In a server's drive cage, a small circuit board with the drive sockets has to lift straight out by hand, and this bracket carries it; 50,000 a year. It drops into upright slots 1.3 mm wide in the cage's side walls, which are 0.8 mm thick and 72.6 mm apart inside, and rests on the slots' bottoms. Taking heights from there and sideways from the middle, positive to the left as seen from the front, the board is 66 mm wide, ends 16 mm up, has its rear face 3 mm ahead of the bracket and is screwed to two clinched M3 standoffs, 4 mm long and 4.2 mm thick, at (27, -6) and (-28, 12), and plugs at its lower edge into a socket that leaves it 0.2 mm of play to each side; the cage's walls end 16.8 mm up, the node's cover passes 24.5 mm up, and a finger pad with two 2 mm pegs, 28 mm apart, goes on top, 4.8 mm behind the bracket's front face.

A single L of 1.0 mm galvanised steel does it, from a progressive die. The upright plate slides in the 1.3 mm slots with 0.3 mm of play. Above the slots' bottoms it is 77.6 mm wide, so it passes through both walls and stands 1.7 mm beyond them. Below, it narrows to 66 mm and fits between the walls, reaching 12 mm down to take the lower standoff. That leaves 3.3 mm free on each side, so it is the board's socket that centres the bracket.

The standoffs clinch into two holes, set diagonally so that two are enough to keep the board from turning. The die punches them at 4.26 mm, the middle of the 4.22 to 4.30 mm that such standoffs take. Holes of 4.15 mm would be 0.05 mm too tight for the 4.2 mm standoffs to enter before they are pressed.

At the top the sheet bends back into a flange 10.3 mm deep. It stiffens the plate and gives fingers an edge to lift by, so its outer corners are rounded to 7 mm. Its underside clears the cage's walls by 2.7 mm. Two 2.1 mm holes take the pad's pegs. The plate also has a 40 x 12 mm window.

CAD program (CadQuery, mm):

```python
"""Backplane bracket.

The slots' bottoms are at z = 30 and the plate's front face at x = 132.7.
The rear is toward +x; seen from the front, +y is on the left.
"""

import cadquery as cq

SHEET = 1.0
CLINCH_D = 4.26             # 4.22 to 4.30 lets a 4.2 standoff enter before it is pressed
BRACKET_X, BRACKET_TOP, BRACKET_SEAT = 132.7, 50.5, 30
BACKPLANE_SCREWS, GRIP_PEGS = [(27, 24), (-28, 42)], [(137.5, 14), (137.5, -14)]

front = cq.Workplane("YZ", origin=(BRACKET_X, 0, 0))

# bent sheet, with inside radius SHEET
bracket = (
    cq.Workplane("XZ")
    .polyline([
        (BRACKET_X, BRACKET_SEAT),
        (BRACKET_X, BRACKET_TOP),
        (143, BRACKET_TOP),
        (143, BRACKET_TOP - SHEET),
        (BRACKET_X + SHEET, BRACKET_TOP - SHEET),
        (BRACKET_X + SHEET, BRACKET_SEAT),
    ])
    .close()
    .extrude(38.8, both=True)
)
bracket = bracket.edges(
    cq.selectors.NearestToPointSelector((BRACKET_X + SHEET, 0, BRACKET_TOP - SHEET))
).fillet(SHEET)
bracket = bracket.edges("|Y").edges(">Z").edges("<X").fillet(2 * SHEET)
bracket = bracket.edges("|Z and >X").fillet(7)

tongue = front.center(0, (18 + BRACKET_SEAT) / 2).rect(66, BRACKET_SEAT - 18).extrude(SHEET)
screw_holes = front.pushPoints(BACKPLANE_SCREWS).circle(CLINCH_D / 2).extrude(SHEET)
window = (      # air window
    front.center(0, 32)
    .placeSketch(cq.Sketch().rect(40, 12).vertices().fillet(3))
    .extrude(SHEET)
)
peg_holes = (
    cq.Workplane("XY", origin=(0, 0, BRACKET_TOP - SHEET))
    .pushPoints(GRIP_PEGS)
    .circle(2.1 / 2)
    .extrude(SHEET)
)

result = bracket.union(tongue).cut(screw_holes).cut(window).cut(peg_holes)
```
